Needed 40,000 times a year, this part holds the moving lens of a binocular and slides it 6.5 mm backwards without tilting or sticking. The lens is 27.9 mm across and 2 mm thick at the centre, with a flat rear face; taking its front vertex in the forward position as datum, the barrel offers a smooth 42 mm bore from 8 mm ahead to 10 mm behind. The drive is a 3.95 mm rod, 17.6 mm off the axis, whose 5 mm head bears from the front at the datum, while a 5.4 mm spring round the same rod pushes forward with 5 to 10 N from a fixed face 16 mm behind. It works in grease and dry nitrogen, and nothing shiny may face the light.

The drive is off centre, so the guide's length decides whether it jams. With the pull 17.6 mm from the axis and a guide L long, it sticks when friction exceeds L/(2 x 17.6). I make it 10.5 mm long, of which 9.9 mm bears between the broken edges. That gives a limit of 0.28; greased aluminium stays well below. The whole length plus the travel also just fits the bore.

A solid plug would be heavy, so it is a 3 mm disc with a thin skirt running forward. I turn it from 6061 tube, outside and lens seat in one chucking so that they are concentric, and anodise it black. The outside is 41.92 mm, leaving 0.08 mm of play.

The lens sits in a 28 mm recess against a shoulder with a 27 mm opening. The rod's hole is 4.1 mm. Two 2 mm holes let the gas past; without them the disc would act as a piston in its close bore.

CAD program (CadQuery, mm):

```python
"""Focus carrier. A skirted disc that slides in grease in the barrel's bore. The spring holds it against the head of the rod.

z runs backwards from the front end of the skirt. The brief's datum, the lens's front vertex in the forward position, is at z = 7.5, level with the front of the disc.
"""

import cadquery as cq

EDGE = 0.3
BORE_EDGE = 0.1
GUIDE_D = 42
CARRIER_WALL = 0.8
CARRIER_LONG = 10.5
CARRIER_DISC = 3
ROD_R = 17.6
ROD_D = 4
CARRIER_HOLES = [(ROD_D + 0.1, 0), (2, 120), (2, 240)]  # diameter and angle: one for the rod, two to let the gas by
FOCUS_D = 28
FOCUS_CLEAR = 27
FOCUS_THICK = 2
CARRIER_PLAY = 0.08  # it moves the image 10 minutes of arc at most

out_r = (GUIDE_D - CARRIER_PLAY) / 2
skirt_r = GUIDE_D / 2 - CARRIER_WALL
focus_r = FOCUS_D / 2
clear_r = FOCUS_CLEAR / 2
disc_z = CARRIER_LONG - CARRIER_DISC
seat_z = disc_z + FOCUS_THICK

# half section, with its chamfers: up the outside, then down the bore
section = [
    (out_r - EDGE, 0),
    (out_r, EDGE),
    (out_r, CARRIER_LONG - EDGE),
    (out_r - EDGE, CARRIER_LONG),
    (clear_r + BORE_EDGE, CARRIER_LONG),
    (clear_r, CARRIER_LONG - BORE_EDGE),
    (clear_r, seat_z + BORE_EDGE),
    (clear_r + BORE_EDGE, seat_z),
    (focus_r, seat_z),
    (focus_r, disc_z + EDGE),
    (focus_r + EDGE, disc_z),
    (skirt_r, disc_z),
    (skirt_r, BORE_EDGE),
    (skirt_r + BORE_EDGE, 0),
]

result = cq.Workplane("XZ").polyline(section).close().revolve(360, (0, 0, 0), (0, 1, 0))

for d, angle in CARRIER_HOLES:
    hole = (
        cq.Workplane("XY", origin=(0, 0, disc_z))
        .center(ROD_R, 0)
        .circle(d / 2)
        .extrude(CARRIER_DISC)
        .rotate((0, 0, 0), (0, 0, 1), angle)
    )
    result = result.cut(hole)
```
